Each of the two jaws on a robot's air gripper carries one of these to reach the workpiece, 1200 a year in all. From the gripper's mounting face on its centre line, the open jaw's outer face lies 32 mm to the side, is 15.9 mm wide, ends at a height of 128, and has M4 threads 9 mm deep at 100 and 122; the gripper's body ends at 86. A soft pad, 22 × 26 mm and 2 thick, must present its face 12 mm from the centre line at a height of 208 while the jaw is open. From there it closes in by up to 7.5 mm and presses with 230 N, and users crash and swap these parts often.

The pad sits 80 mm beyond the jaw and 20 mm further in, so the finger is a cranked lever. It is milled from 6061 flat bar and anodised. Being separate from the jaw, it is cheap to replace after a crash.

A channel 16.2 mm wide fits over the jaw with 0.3 mm of play and ends on the jaw's tip. That sets height and angle, and leaves the two M4 screws only to clamp. The upper one sees at most 230 × 120/34 = 0.8 kN. Round reliefs in the channel's corners let the jaw seat fully.

The finger is 24 mm wide at jaw and pad, and 18 mm between them. At the start of this waist, 64 mm from the load, it is about 10.9 mm thick: 14.7 N m over 18 × 10.9²/6 = 356 mm³ gives 41 MPa, well inside what 6061-T6 bears in repeated use. The foot starts at 88 mm, 2 mm clear of the body.

The model, in OpenSCAD:

```openscad
// Finger. Its channel fits over the jaw, and ends on the jaw's tip.

$fn = 96;
eps = 0.01;

CLEAR_4 = 4.5;
JAW_FACE = 32;
JAW_WIDTH = 15.9;
JAW_END = 128;
FINGER_SCREWS = [100, 122];
FINGER_WIDTH = 24;
FINGER_LIP = 3;
FINGER_WAIST = [18, 144, 196];  // width, start, end
PAD = [22, 26, 2];
PAD_Y = 12;
FINGER = [
    [JAW_FACE - FINGER_LIP, 88],
    [45, 88],
    [45, 140, 3],
    [39, 143, 6],
    [24, 196, 6],
    [24, 222, 2],
    [PAD_Y + PAD[2], 222],
    [PAD_Y + PAD[2], 193, 3],
    [JAW_FACE - FINGER_LIP, 138, 6]
];  // y, z
CHANNEL = JAW_WIDTH + 0.3;
CHANNEL_RELIEF = 5;  // in the corners at the channel's end
SEAT_Y = JAW_FACE + 10;
SEAT_D = 9;
SEAT_DEPTH = 3;

function xy(p) = [p[0], p[1]];
function unit(v) = v / norm(v);

// The arc that rounds corner c between its neighbours a and b.
function arc(a, c, b, r, steps = 24) =
    let (
        u = unit(c - a),
        v = unit(b - c),
        turn = atan2(u[0] * v[1] - u[1] * v[0], u * v),
        side = sign(turn),
        start = c - u * r * tan(abs(turn) / 2),
        centre = start + side * r * [-u[1], u[0]],
        from = atan2(u[1], u[0]) - 90 * side
    )
    [for (i = [0 : steps])
        let (t = from + turn * i / steps)
        centre + r * [cos(t), sin(t)]];

// A face through corners [u, v], or [u, v, radius] where one is rounded.
module rounded(points) {
    n = len(points);
    polygon([
        for (i = [0 : n - 1])
            let (p = points[i])
            each len(p) > 2
                ? arc(xy(points[(i + n - 1) % n]), xy(p), xy(points[(i + 1) % n]), p[2])
                : [p]
    ]);
}

module waist() {
    start = FINGER_WAIST[1];
    end = FINGER_WAIST[2];
    for (s = [-1, 1])
        translate([s * (FINGER_WAIST[0] / 2 + 5), 0, (start + end) / 2])
            cube([10, 200, end - start], center = true);
}

module channel() {
    translate([0, JAW_FACE, JAW_END])
        rotate([90, 0, 0])
            linear_extrude(FINGER_LIP + eps) {
                translate([-CHANNEL / 2, -JAW_END])
                    square([CHANNEL, JAW_END]);
                for (s = [-1, 1])
                    translate([s * (CHANNEL - CHANNEL_RELIEF) / 2, 0])
                        circle(d = CHANNEL_RELIEF);
            }
}

module screws() {
    for (z = FINGER_SCREWS)
        translate([0, SEAT_Y, z])
            rotate([-90, 0, 0]) {
                cylinder(d = SEAT_D, h = SEAT_DEPTH + eps);
                translate([0, 0, JAW_FACE - SEAT_Y - eps])
                    cylinder(d = CLEAR_4, h = SEAT_Y - JAW_FACE + 2 * eps);
            }
}

difference() {
    rotate([90, 0, 90])
        linear_extrude(FINGER_WIDTH, center = true)
            rounded(FINGER);
    waist();
    channel();
    screws();
}
```
